- Carries the fixed half of the reference mark for a robot's shoulder joint. A fitter drops a round 4 mm key into this part and the arm together to find zero.
- Datum: an M6 thread in a milled, level seat on the fixed casting. "Forward" is toward the arm.
- The casting also offers a 4 mm dowel, 10 mm to the side of the thread and standing 4 mm out, and a step across the seat 11 mm behind the thread.
- The arm's hub turns from 16 mm forward on. It rises to 6.5 mm below the seat.
- The arm's lug is 32 mm wide. Its face stands 63.5 mm forward and its top 13 mm above the seat. Its 4 mm notch has a half-round floor, lowest at 10.5 mm above the seat.
- The lug sweeps sideways past this part and must never touch it.
- The joint's axis lies 113 mm below the seat.
- No working load, but knocks and coolant splashes.
- 300 a year.

The mark has to bridge the turning hub and end close to the lug without touching it. I mill a bar of C45, 73 × 30 × 14 mm, and blacken it against coolant. Steel keeps the notch's edges sharp under the key.

The foot sits against the step, 11 mm behind the screw. The front ends 62 mm forward, which leaves 1.5 mm to the lug. Past the foot the block thins from below to a 6 mm blade, 14.5 mm clear of the hub.

The notch is 4 mm wide and 3.5 mm deep from the top, so its floor lies at 10.5 mm, level with the bottom of the lug's, and the round key lies level in both.

The M6 screw has 0.6 mm of play in its hole, so it can't set the angle. A reamed 4 mm hole on the dowel sets the block's place sideways, and the step keeps it from turning about the dowel. An error of 0.1 mm at the notch, about 125 mm from the axis, is 0.05° at the joint. The screw's head is sunk 6.5 mm, below the top.

CAD program (CadQuery, mm):

```python
"""Zero block. J2 stands at zero when the notch in the arm's lug lines up with the one in its blade."""

import cadquery as cq

CLEARANCE = {3: 3.4, 4: 4.5, 5: 5.5, 6: 6.6, 8: 9, 10: 11, 14: 15.5}
NOTCH = 4  # an axis stands at its reference when a key of this width drops into the two notches across its seam

WRIST_DOWEL = 4
WRIST_DOWEL_LENGTH = 8
ZERO_BLOCK, ZERO_SEAT, ZERO_TOP, ZERO_BLADE, ZERO_SCREW_Y = (30, 35, 59, 108), 596, 610, 6, 46  # width, from y, foot to y, blade to y
ZERO_DOWEL = (10, 0)  # from the screw

ZERO_HEIGHT = ZERO_TOP - ZERO_SEAT
ZERO_NOTCH_DEEP, ZERO_NOTCH_REACH = 3.5, 5

width, start, foot_end, end = ZERO_BLOCK

zero = (
    cq.Workplane("XY", origin=(0, start - ZERO_SCREW_Y, 0))
    .box(width, end - start, ZERO_HEIGHT, centered=(True, False, False))
    .edges("|Z")
    .fillet(3)
)

# the blade stands clear of the seat beyond the foot
under_blade = cq.Workplane("XY", origin=(0, foot_end - ZERO_SCREW_Y, 0)).box(
    40, 100, ZERO_HEIGHT - ZERO_BLADE, centered=(True, False, False)
)
zero = zero.cut(under_blade)

# screw, with a flat-bottomed spot for its head
zero = (
    zero.faces(">Z")
    .workplane(origin=(0, 0, 0))
    .cboreHole(CLEARANCE[6], 11, 6.5)
)

dowel_hole = (
    cq.Workplane("XY")
    .center(*ZERO_DOWEL)
    .circle(WRIST_DOWEL / 2)
    .extrude(WRIST_DOWEL_LENGTH / 2 + 1)
)
zero = zero.cut(dowel_hole)

# notch, open at the blade's end
notch = (
    cq.Workplane("XY", origin=(0, end - ZERO_SCREW_Y, ZERO_HEIGHT - ZERO_NOTCH_DEEP))
    .center(0, 6 - ZERO_NOTCH_REACH)
    .slot2D(12, NOTCH, 90)
    .extrude(ZERO_NOTCH_DEEP + 1)
)
zero = zero.cut(notch)

result = zero
```
